This is the under half of a hand-held charging connector that gets dropped, rained on and driven over (5 kN). x runs back from the handle's front, z up from the nose's axis. The seam with the upper half lies at z 0 as far as x 70, then curves down on a 187 mm radius.

Neighbours:
- Nose: radius 29.7 mm, flat at z 22.5, in front of its flange. Nose flange: radius 31.7 mm, flat at z 24.5, from x 2.7 to 5.7.
- Upper half: bosses for 2.9 mm tapping screws at x 17, y ±24, ending at z 6, and x 116, y ±13.5, ending at z −3.
- Cable: 16 mm, on the axis, gripped at x 80 by a clamp with screws at y ±12, seated at z 1.
- Switch board: underside z 13.2; a squeezed seal presses it down around x 47.
- Soft tail collar: 20 mm neck, pointing 28° down, in a 2.2 mm groove at x 146.

It must be sealed for life. 20,000 a year.

A wheel at 5 kN decides the material: glass-filled polyamide, injection moulded and parted at the seam.

The wall is 2.8 mm. Six cross ribs, 1.6 mm thick, stand between x 28 and x 126, with windows for cores and board. Whether they hold is for a test to show. The handle narrows from 70 mm at the front to a 49 mm waist for the hand.

A lip 1.4 mm high runs along the seam into the upper half, with room for adhesive, from the nose's groove to the collar. There a rib enters the collar's groove; its 19.4 mm opening squeezes the 20 mm neck. This rib is drafted like the cross ribs, from 1.6 mm at the seam to 2 mm at the floor, which still enters the groove. If its faces leaned 0.6° the other way, from 2 mm at the seam, it would thin toward the floor and lock on the core by about 0.16 mm a side.

Screws come from below, heads sunk in wells. Their 3.4 mm holes let rain up to where the bosses meet, so each boss needs a ring of adhesive too. The cable lies in a cradle of 7.3 mm radius, so the clamp bites 0.7 mm into the sheath. Two posts at y ±15 end 0.1 mm under the board and back it against the seal.

The model, in build123d:

```python
"""Lower shell."""

from functools import cache
from math import copysign, radians, sqrt, tan
from build123d import *

DRAFT = 0.6
LEAN = tan(radians(DRAFT))
PILOT, CLEAR, BOSS = 2.4, 3.4, 6.4  # for 2.9 tapping screws
CABLE_D = 16
ROOT = 0.7
WALL = 3
CLAMP_SPAN = 24
CLAMP_LIFT = 1
BITE = 0.7
BOARD_T = 1.6
NOSE_R = 29.7
NOSE_FLAT = 22.5
FLANGE = 2
FLANGE_AT = 2.7
FLANGE_T = 3
HANDLE = [  # x, half width, top, bottom, half width at the crease, its drop under the top, flatness of the back
    (0, 35, 28, -35.5, 34.6, 22, 0), (15, 35, 28.5, -35, 34.6, 22.5, 0), (30, 34, 28.5, -32, 33.5, 22, 0),
    (45, 33, 28.5, -28, 32, 20, 0.05), (60, 30, 28, -23, 28, 14, 0.2), (75, 26, 27, -21.5, 20.5, 7, 0.6),
    (90, 24.5, 24.5, -23.5, 15.5, 3.5, 0.9), (105, 25, 21.5, -27.5, 14.5, 3, 1), (120, 24.5, 17, -31.5, 14.5, 3, 1),
    (135, 23, 10.5, -35, 14, 3, 1), (150, 20, 2.5, -37.5, 13, 3, 1), (165, 17.5, -6.5, -41.5, 12, 3, 1), (180, 15, -17.5, -47.5, 11, 3, 1)]
SHELL, KNEE, SPINE_R, BEND, TONGUE = 2.8, 70, 187, 28, 1.5
SHELL_SCREWS = [(x, s * y, z) for x, y, z in ((17, 24, 6), (116, 13.5, -3)) for s in (-1, 1)]  # z: where the bosses meet
RIB_T, RIBS = 1.6, [(28, 22, 18.5, 19), (47, 21.5, 18.5, 16), (69, 16, 18.5, 11), (93, 11, 9.5, 9.5), (105, 11, 9.5, 9.5), (126, 11, 10, 10)]  # x; half width, height and depth of its window
GRIP_X = 80
KEY_X = 146
KEY_T = 2
NECK_D = 20
BUTTON_X = 47
PLUG_BOARD_TOP = 14.8
FACE = Plane.YZ.location
TAIL = Pos(KNEE, 0, -SPINE_R) * Rot(0, BEND, 0) * Pos(0, 0, SPINE_R) * FACE
SUB = Mode.SUBTRACT
CUT = Mode.INTERSECT


def level(z0, z1):
    return Plane((0, 0, z0), x_dir=(copysign(1, z1 - z0), 0, 0), z_dir=(0, 0, z1 - z0))


def peg(d, z0, z1, draft=DRAFT):
    """Round, d across at z0, drafted toward z1."""
    if not draft:
        return Solid.make_cylinder(d / 2, abs(z1 - z0), level(z0, z1))
    return Solid.make_cone(d / 2, d / 2 - abs(z1 - z0) * tan(radians(draft)), abs(z1 - z0), level(z0, z1))


def pad(w, h, r, z0, z1, draft=DRAFT):
    """Rectangular, w x h at z0, drafted toward z1."""
    with BuildPart() as p:
        with BuildSketch(level(z0, z1)):
            RectangleRounded(w, h, r) if r else Rectangle(w, h)
        extrude(amount=abs(z1 - z0), taper=draft)
    return p.part


def dee(r, flat, z0, z1, draft=DRAFT):
    """The Type 2 outline, flat up, drafted toward z1."""
    with BuildPart() as p:
        with BuildSketch(level(z0, z1)):
            Circle(r)
            with Locations((0, flat + r)):
                Rectangle(2 * r, 2 * r, mode=SUB)
        extrude(amount=abs(z1 - z0), taper=draft)
    return p.part


def prism(plane, points, reach=400):
    with BuildPart() as p:
        with BuildSketch(plane):
            Polygon(*points, align=None)
        extrude(amount=reach, both=True)
    return p.part


def corners(part, sense=-1):
    """A part's sharp inside (-1) or outside (1) edges."""
    normals, found = {}, ShapeList()
    for face in part.faces():
        for edge in face.edges():
            normal = face.normal_at(edge @ 0.5)
            if normal.cross(normals.setdefault(edge, normal)).dot(edge % 0.5) * sense > 0.5:
                found.append(edge)
    return found


def clamp_seat(drop):
    """Two bosses and a cradle under a cable that runs along y through the origin."""
    with BuildPart() as p:
        with Locations((0, -2.3), (0, 2.3)):
            add(pad(CLAMP_SPAN, 1.2 + 2 * drop * LEAN, 0, -drop, -2))
        with GridLocations(CLAMP_SPAN, 0, 2, 1):
            add(peg(BOSS + 2 * drop * LEAN, -drop, CLAMP_LIFT))
        Cylinder(CABLE_D / 2 - BITE, 20, rotation=(90, 0, 0), mode=SUB)
    return p.part


def spine(x):
    return sqrt(SPINE_R ** 2 - max(x - KNEE, 0) ** 2) - SPINE_R


@cache
def under_spine(lift=0):
    """All that lies under the seam of the two shells."""
    with BuildPart() as p:
        with BuildSketch(Plane.XZ):
            with BuildLine():
                Polyline((200, spine(200) + lift), (200, -150), (-80, -150), (-80, lift), (KNEE, lift))
                TangentArc((KNEE, lift), (200, spine(200) + lift), tangent=(1, 0))
            make_face()
        extrude(amount=100, both=True)
    return p.part


@cache
def handle_form(side, inset=0):
    """The handle's upper (1) or lower (-1) body, which runs 3 past the seam."""
    wires = []
    for x, half, top, bottom, crease, drop, flat in HANDLE:
        mid, steep = spine(x), SPINE_R / (SPINE_R + spine(x))
        half, top, bottom, base = half - inset, top - inset * steep, bottom + inset * 1.05, mid - 3 * side
        if side > 0:
            crease, drop = crease - inset * (1 - 0.5 * flat), drop - inset * (1 - 0.85 * flat)
            lean, rise, run = crease * (0.1 + 0.9 * flat), drop * (2.5 - 0.5 * flat), crease * (2.5 - 1.5 * flat)
            points = [(x, crease, top - drop), (x, 0, top), (x, -crease, top - drop)]
            half += 0.03 * (half - crease)
            flanks = [Edge.make_bezier((x, s * half, base), (x, s * (half - 0.1), mid + (top - drop - mid) / 4), (x, s * crease, top - drop)) for s in (1, -1)]
        else:
            lean, rise, run, flanks = 1, 2 * (bottom - base), 2 * half, []
            points = [(x, half, base), (x, 0, bottom), (x, -half, base)]
        bow = Edge.make_spline(points, [(0, -lean, rise), (0, -run, 0), (0, -lean, -rise)], parameters=[0, 1, 2], scale=False)
        vault = Wire([*flanks[:1], bow, *flanks[1:]])
        if flanks and inset == SHELL:  # inside, the creases are rounded
            steps = [k / 16 for k in range(17)]
            vault = Edge.make_spline([vault @ t for t in steps], [vault % t * vault.length for t in (0, 1)], parameters=steps, scale=False)
        wires.append(Wire([Edge.make_line((x, -half, base), (x, half, base)), *vault.edges()]))
    return Solid.make_loft(wires)


def collar_key(play=0, bore=NECK_D - 0.6):
    """The rib of the shells that keys the tail collar and squeezes its neck."""
    with BuildPart() as p:
        with Locations((KEY_X, 0, spine(KEY_X))):
            add(Pos(0, 0, TONGUE) * bulkhead(-(RIB_T + play) / 2, (RIB_T + play) / 2))  # thickens to KEY_T at the floor
        add(TAIL * peg(bore, -50, 20, 0), mode=SUB)
    return p.part


def bulkhead(x0, x1):
    """A wall across the handle, drafted toward the seam."""
    return prism(Plane.XZ, [(x0 - abs(z) * LEAN, z) for z in (50, 0, -50)] + [(x1 + abs(z) * LEAN, z) for z in (-50, 0, 50)])


def cross_rib(x, half, high, deep):
    """Stiffens the handle against a car's wheel; cores and board pass through its window."""
    side = [(half - 1, high), (half, TONGUE), (half - 0.5, -deep / 3), (half / 2, -deep)]
    with BuildPart() as p, Locations((x, 0, spine(x))):
        add(Pos(0, 0, TONGUE) * bulkhead(-RIB_T / 2, RIB_T / 2))
        add(prism(Plane.YZ, side + [(-y, z) for y, z in side[::-1]], 5), mode=SUB)
    return p.part


def shell(side, features):
    """Half of the handle, with its ribs, the groove for the nose's flange, the collar's key, a lap from the one to the other, and the given bosses."""
    behind = FLANGE_AT + FLANGE_T
    with BuildPart() as room:
        add(handle_form(side, SHELL))
        add([bulkhead(-5, FLANGE_AT - 0.45), bulkhead(behind + 0.45, behind + 2.2), collar_key(), *[cross_rib(*rib) for rib in RIBS], features], mode=SUB)
        feet = corners(room.part, 1).filter_by_position(Axis.X, 0, KEY_X + KEY_T)
        fillet([e for e in feet if side * (e.center().Z - spine(e.center().X)) > -2.6], ROOT)  # all but the open edges beyond the seam
    with BuildPart() as lip:
        add(handle_form(1, SHELL / 2 - 0.1 * side))
        add(under_spine(TONGUE + 0.1 * side), mode=CUT)
        with Locations(((FLANGE_AT + KEY_X + KEY_T) / 2, 0)):
            Box(KEY_X + KEY_T + 0.3 * side, 100, 200, mode=CUT)
    with BuildPart() as p:
        add(handle_form(side))
        add(under_spine(), mode=SUB if side > 0 else CUT)
        add(lip.part, mode=SUB if side > 0 else Mode.ADD)
        split(bisect_by=Plane(TAIL), keep=Keep.BOTTOM)
        add([bulkhead(-5, 0.05), FACE * dee(NOSE_R + 0.15, NOSE_FLAT + 0.15, -1, 9, 0)], mode=SUB)
        add(FACE * dee(NOSE_R + FLANGE + 0.15, NOSE_FLAT + FLANGE + 0.15, FLANGE_AT - 0.1, behind + 0.1, 0), mode=SUB)
        add(room.part, mode=SUB)
    return p.part


posts = [Pos(BUTTON_X, y) * pad(3, 5, 0, -30, PLUG_BOARD_TOP - BOARD_T - 0.1) for y in (-15, 15)]  # back the board under the button's seal
with BuildPart() as bosses:
    for x, y, z in SHELL_SCREWS:
        add(Pos(x, y) * peg(9.8, z - 45, z))
    add(Pos(GRIP_X, 0) * Rot(0, 0, 90) * clamp_seat(30))
with BuildPart() as p:
    add(posts)
    add(under_spine() - handle_form(-1, SHELL / 2), mode=SUB)
    add(shell(-1, bosses.part))
    with Locations(*SHELL_SCREWS):
        add(peg(8.6, -10, 0))
        add(peg(6.8, -45, -WALL), mode=SUB)
        Hole(CLEAR / 2, 2 * WALL)
    with Locations((GRIP_X, 0)), GridLocations(0, CLAMP_SPAN, 1, 2):
        add(peg(BOSS - 0.4, -1, CLAMP_LIFT))
        add(peg(PILOT + 0.1, CLAMP_LIFT, -15), mode=SUB)

result = p.part
```
